Inside a vacuum oven, two of these stand loose, one on the other, on the floor of a chamber 229 mm wide, 229 mm high and 305 mm deep, and are lifted out by hand through a mouth 223 mm square. Each of the two levels takes a tray 190 mm wide, 250 mm long and 60 mm high that weighs 155 N loaded: one tray stands on top of the upper unit, the other inside it, just above the lower unit's top. With no air to carry heat, the samples are warmed to as much as 200 °C by conduction from floor and walls, and as solvent vapour and alcohol reach every surface, nothing may rust or flake; 800 a year.

Heat has to climb through the shelf itself, and aluminium conducts it more than eight times as well as stainless steel. Bare 5052 has no coating to flake and folds well, so each shelf is one laser-cut, folded sheet.

It is 215 mm wide, which clears the mouth by 4 mm a side, and 70 mm high. Between feet and deck that leaves 67 mm for the 60 mm tray. The feet turn in 22 mm, so a 190 mm tray rests 9.5 mm on each. They also bring the upper shelf's load down beside the lower one's walls, not in the middle of its deck.

A tray's load spread over the deck gives 155 × 212 / 8 / (279 × 1.5² / 6) = 39 MPa. Sag sets the 1.5 mm thickness: the deck sinks about 3.5 mm, within the 7 mm above the tray below. A 1 mm deck would sink nearly 12 mm and touch it.

Each side has two openings of 100 x 30 mm.

The part in CadQuery (millimetres):

```python
"""Shelf."""

import cadquery as cq

SHELF_W, SHELF_L, SHELF_H, SHELF_T = 215, 279, 70, 1.5

x, foot = SHELF_W / 2, 22

inside = (
    cq.Workplane("XY", origin=(0, 0, SHELF_T))
    .box(SHELF_W - 2 * SHELF_T, SHELF_L, SHELF_H - 2 * SHELF_T, centered=(True, True, False))
    .edges("|Y")
    .fillet(SHELF_T)
)
opening = cq.Workplane("XY").box(
    2 * (x - foot), SHELF_L, 2 * SHELF_T, centered=(True, True, False)
)
windows = (
    cq.Workplane("YZ", origin=(0, 0, SHELF_H / 2))
    .rarray(130, 1, 2, 1)
    .rect(100, 30)
    .extrude(x, both=True)
    .edges("|X")
    .fillet(6)
)

shelf = (
    cq.Workplane("XY")
    .box(SHELF_W, SHELF_L, SHELF_H, centered=(True, True, False))
    .edges("|Y")
    .fillet(2 * SHELF_T)
    .cut(inside)
    .cut(opening)
    .cut(windows)
)

result = shelf
```
